Design the upright that holds a worm gear motor inside a moving figure. The motor's shaft is the datum.

The motor seats against the upright's rear face by three M6 screws on a 72 mm circle, at 90°, 210° and 330°. Its neck, 28 mm across, passes through to the front. A proximity switch sits on the front, held by two M3 screws 55 mm from the shaft at 30° above the horizontal, 11 mm apart.

Below is a cross tube, 30 mm high with 3 mm corner radii. Its top lies 175 mm under the shaft, and its front face is in line with the motor's seat. The upright is fixed to it.

The crank drives two near-vertical rods. The farther one runs 50 mm ahead of the seat and can push or pull with 1.2 kN. Yearly need: 20.

Seat and tube face lie in one plane, so a single flat plate can lap the tube and carry the motor, with no bends or brackets. It is laser-cut, then tapped for the switch.

The rod's force acts 47 mm ahead of the plate's middle and bends it over the tube: 1,200 N × 0.047 m = 56.4 N m. At the foot, 80 mm wide and 6 mm thick, that is 56,400 / 480 = 118 MPa, a third of what S355 yields at.

The plate's lower edge stops 3 mm above the tube's underside, where the corner radius begins, so it touches the tube right down to its edge and leaves no gap at the root of the fillet weld, which lies on the rounded corner. The second weld runs along the tube's upper corner. Above the foot the plate widens to 116 mm, to reach the motor's screws and the switch on one side. A 30 mm hole clears the motor's neck by 1 mm all round. Upper corners are rounded 10 mm.

CAD program (OpenSCAD, mm):

```openscad
// Motor tower. Laps the front of the cross tube, and is welded along both its corners; the origin is the motor's shaft at its seat, y points up and z to the front.

$fn = 96;

SIDES = [1, -1];  // left, right
LIFT_CRANK = 18;
TUBE_R = 3;
PLATE = 6;
CLEAR_M6 = 6.6;  // clearance hole
FLOOR_Z = 275;  // height of the cross tube's underside above the ground
GEAR_PCD = 72;
GEAR_NECK = 28;
CRANK_EYE = 11;
LIFT_SWITCH = 120;
SWITCH_HOLES = [24, 11];
SWITCH_GAP = 2;
LIFT_MOTOR_Z = 480;

foot = FLOOR_Z + TUBE_R - LIFT_MOTOR_Z;
corner_r = 10;
eps = 0.01;

// Where the two screws of a park switch stand beside a motor's shaft.
module switch_holes(throw, eye, angle) {
    rotate(angle)
        for (side = SIDES)
            translate([throw + eye + SWITCH_GAP + SWITCH_HOLES[0], side * SWITCH_HOLES[1] / 2])
                children();
}

module gear_screws() {
    for (angle = [60, 180, 300])
        rotate(angle)
            translate([GEAR_PCD / 2, 0])
                children();
}

module hole(d) {
    translate([0, 0, -eps])
        cylinder(d = d, h = PLATE + 2 * eps);
}

// Holes for a plate that carries a large motor and its park switch.
module motor_holes(throw, angle) {
    hole(GEAR_NECK + 2);
    gear_screws() hole(CLEAR_M6);
    switch_holes(throw, CRANK_EYE, angle) hole(3);
}

// All corners are rounded, except the two at the foot.
module outline() {
    run_out = foot - 2 * corner_r;
    intersection() {
        offset(r = -corner_r) offset(r = 2 * corner_r) offset(delta = -corner_r)
            polygon([[-40, run_out], [40, run_out], [40, -60], [68, 0],
                     [68, 52], [-48, 52], [-48, -40], [-40, -60]]);
        translate([-100, foot])
            square([200, 100 - foot]);
    }
}

difference() {
    linear_extrude(height = PLATE) outline();
    rotate(-90) motor_holes(LIFT_CRANK, LIFT_SWITCH);
}
```
